A pool robot's battery and motors need a dry housing that works 2 m deep (0.02 MPa). 10,000 a year. Datum: floor, midway between the axles; x across, y forward, z up, in mm.
- Room: x ±146, y -48 to 69.
- Lid: underside z 178; 3.5 screws at x ±34 and ±98, y -42.8 and 62.8, and at x ±127.8, y -19 and 39. Seal: 4 mm silicone cord, squeezed by 25%.
- Battery: 172 × 69 × 38, centred on y 11, base z 26.5. Its protection board, at x ±35 on the front, stands out to y 47.8.
- Cradle plate: underside z 68.5, 3.5 screws at x ±94, y -21 and 35. The hull holds the tub from below at the same points, z 22.
- Drive shafts: one through each end at y 0, z 90. Each has a 19 × 5 bearing from x ±121 outward, then two 22 × 6 seals, then a 21.7 pilot that ends at x ±139.5 and must line up with the bearing.

Water pressure on the long walls governs. Taken as a strip hinged at both edges, a plain 3 mm wall, 153 mm high, would see 39 MPa and bulge by centimetres. Six ribs on the outside of each long wall, 9 mm deep and up to 34 mm apart, make T-sections that see about 19 MPa. PC-ABS has ample strength for that, and one moulding leaves no joint but the mouth.

The flange holds a groove 5.1 mm wide and 3 mm deep, which squeezes the 4 mm cord by a quarter. Twelve bosses outside the groove take the lid's screws, so no screw hole leads inside.

At each end a boss reaches x ±143. Bearing, seals and pilot share its stepped bore, cored small by a slide and then reamed in a jig, so that they are in line. Four posts take the cradle's screws from above and the hull's from below, with solid plastic between the two holes. Low ribs on the floor carry the battery at z 26.5.

The part in CadQuery (millimetres):

```python
"""Tub. Dry tub: gasket groove, ribs outside, ribs that hold the battery off the floor, posts for the cradle, and a boss at each end for one bearing and two seals."""

import cadquery as cq
from math import radians, tan

WALL, RIB = 3, 1.8
BOSS_D = 7.6
PILOT_D = 2.8
DRILL_POINT = tan(radians(31))  # the slope of a 118 degree point
SIDES = (1, -1)
WHEEL_D = 180
AXLE_Z = WHEEL_D / 2
TUB, TUB_Y, TUB_Z, TUB_CORNER, FLANGE = (236, 86), 10, (22, 178), 10, 13.6
MOTOR_OFFSET = 7  # of a 37 mm gearmotor's shaft from its body
TUB_POSTS = [(s * 94, MOTOR_OFFSET + t * 28) for s in SIDES for t in SIDES]
TUB_SCREWS = [(s * x, TUB_Y + t * y) for s in SIDES for t in SIDES for x, y in ((34, 52.8), (98, 52.8), (127.8, 29))]
GROOVE_W = 5.1
GROOVE_H = 3
GROOVE_OUT = 3.8
FLANGE_T, FLANGE_ROOT, FLANGE_SLOPE = 4.4, 5.4, 5  # the flange thickens from its edge to under the groove
TUB_RIBS, TUB_RIB_H = (16, 50, 82), 9  # against 2 m of water
CELL_PITCH = 19
CELL_L = 65
CELLS = (9, 2)
PACK_Y = 11
PACK_L, PACK_Z, PACK_PLAY = CELLS[0] * CELL_PITCH + 1, TUB_Z[0] + WALL + 1.5, 0.8
CRADLE_Z = 68.5
JOURNAL_D = 10
BEARING_X, BEARING_D, BEARING_W, BEARING_EDGE, SEAL_BOSS_END = 121, 19, 5, 0.3, 143  # 6800 bearing
DRIVE_SEAL = (JOURNAL_D, 22, 6)


def lean(height, draft=1.0):
    return abs(height) * tan(radians(draft))


def post(d, z0, z1, draft=0.6, at=(0, 0)):
    """A round post or hole along z: d across at z0, narrower at z1 by its draft."""
    direction = cq.Vector(0, 0, 1 if z1 > z0 else -1)
    return cq.Solid.makeCone(d / 2, d / 2 - lean(z1 - z0, draft), abs(z1 - z0), cq.Vector(*at, z0), direction)


def pilot(z0, z1, at=(0, 0), d=PILOT_D):
    """The cored hole for a thread-forming screw that enters at z0."""
    return post(d, z0, z1, 0.5, at)


def block(w, l, z0, z1, r=0, draft=0.6, at=(0, 0)):
    """A block, rib or pocket along z: w by l at z0, narrower at z1 by its draft (wider, if that is negative)."""
    if draft < 0:
        more = lean(z1 - z0, -draft)
        return block(w + 2 * more, l + 2 * more, z1, z0, r and r + more, -draft, at)
    outline = cq.Sketch().rect(w, l)
    if r:
        outline = outline.vertices().fillet(r)
    solid = cq.Workplane("XY").placeSketch(outline).extrude(abs(z1 - z0), taper=draft)
    if z1 < z0:
        solid = solid.mirror("XY")
    return solid.translate((*at, z0))


def tub_ring(out, z0, z1, draft=0.0):
    """The tub's mouth, grown by out."""
    return block(TUB[0] + 2 * out, TUB[1] + 2 * out, z0, z1, TUB_CORNER + out, draft, (0, TUB_Y))


SEAL_X = BEARING_X + BEARING_W + (DRIVE_SEAL[1] - BEARING_D) / 2 * DRILL_POINT


def seal_bore(s):
    """Reamed seats for the bearing, and for two seals and the pilot; each has a cone for its shoulder."""
    r, seal, depth = BEARING_D / 2, DRIVE_SEAL[1] / 2, SEAL_BOSS_END - BEARING_X
    plane = cq.Plane(origin=(s * BEARING_X, 0, AXLE_Z), xDir=(0, 0, 1), normal=(0, s, 0))  # y points outward
    return (
        cq.Workplane(plane)
        .polyline([(0, -6), (7.6, -6), (7.7, (7.7 - r + BEARING_EDGE) * DRILL_POINT), (r, BEARING_EDGE * DRILL_POINT), (r, BEARING_W), (seal, SEAL_X - BEARING_X),
                   (seal, depth - 0.5), (seal + 0.5, depth), (0, depth)])
        .close()
        .revolve(360, (0, 0), (0, 1))
    )


bottom, top = TUB_Z
tub = (
    tub_ring(WALL, top, bottom, 1)
    .union(tub_ring(FLANGE, top, top - FLANGE_T, 2))
    .union(tub_ring(FLANGE - lean(FLANGE_T, 2), top - FLANGE_T, top - FLANGE_ROOT, 90 - FLANGE_SLOPE))
)

rib_limit = tub_ring(WALL + TUB_RIB_H, top, bottom, 1)
for x in TUB_RIBS:
    for s in SIDES:
        tub = tub.union(block(4.2, 2 * TUB[1], top - 2, bottom, 0, 0.52, (s * x, TUB_Y)).intersect(rib_limit))

for s in SIDES:
    boss_r, boss_l = (DRIVE_SEAL[1] + 5.4) / 2, SEAL_BOSS_END - TUB[0] / 2
    tub = tub.union(cq.Solid.makeCone(boss_r, boss_r + lean(boss_l, 0.6), boss_l, cq.Vector(s * SEAL_BOSS_END, 0, AXLE_Z), cq.Vector(-s, 0, 0)))

for at in TUB_SCREWS:
    tub = (
        tub.union(post(BOSS_D - 0.6, top - 4, top - 15, at=at))
        .cut(pilot(top, top - 7.5, at))
        .cut(pilot(top - 15, top - 7.5, at))
    )

tub = tub.cut(tub_ring(0, top, bottom + WALL, 1))
groove = tub_ring(GROOVE_OUT + GROOVE_W / 2, top, top - GROOVE_H, 2).cut(tub_ring(GROOVE_OUT - GROOVE_W / 2, top, top - GROOVE_H, -2))
tub = tub.cut(groove)

inner_limit = tub_ring(1.5, top, bottom, 1)
for t in SIDES:
    for x in (-50, 50):
        tub = tub.union(block(RIB, 9, bottom + 1, bottom + 30, 0, 0.6, (x, PACK_Y + t * (CELL_L / 2 + 6.7))).intersect(inner_limit))
    holder = PACK_Y + t * (CELL_L / 2 - 1)
    for s in SIDES:
        tub = tub.union(block(18, RIB, bottom + 1, bottom + 30, 0, 0.6, (s * (PACK_L / 2 + PACK_PLAY + 9), holder)))
    tub = tub.union(block(PACK_L + 4, RIB, bottom + 1, PACK_Z, 0, 0.6, (0, holder)))

for at in TUB_POSTS:
    tub = (
        tub.union(post(BOSS_D + 0.8, bottom + 1, CRADLE_Z, at=at))
        .cut(pilot(bottom, bottom + 22, at))
        .cut(pilot(CRADLE_Z, CRADLE_Z - 22, at))
    )

for s in SIDES:
    tub = tub.cut(seal_bore(s))

result = tub
```
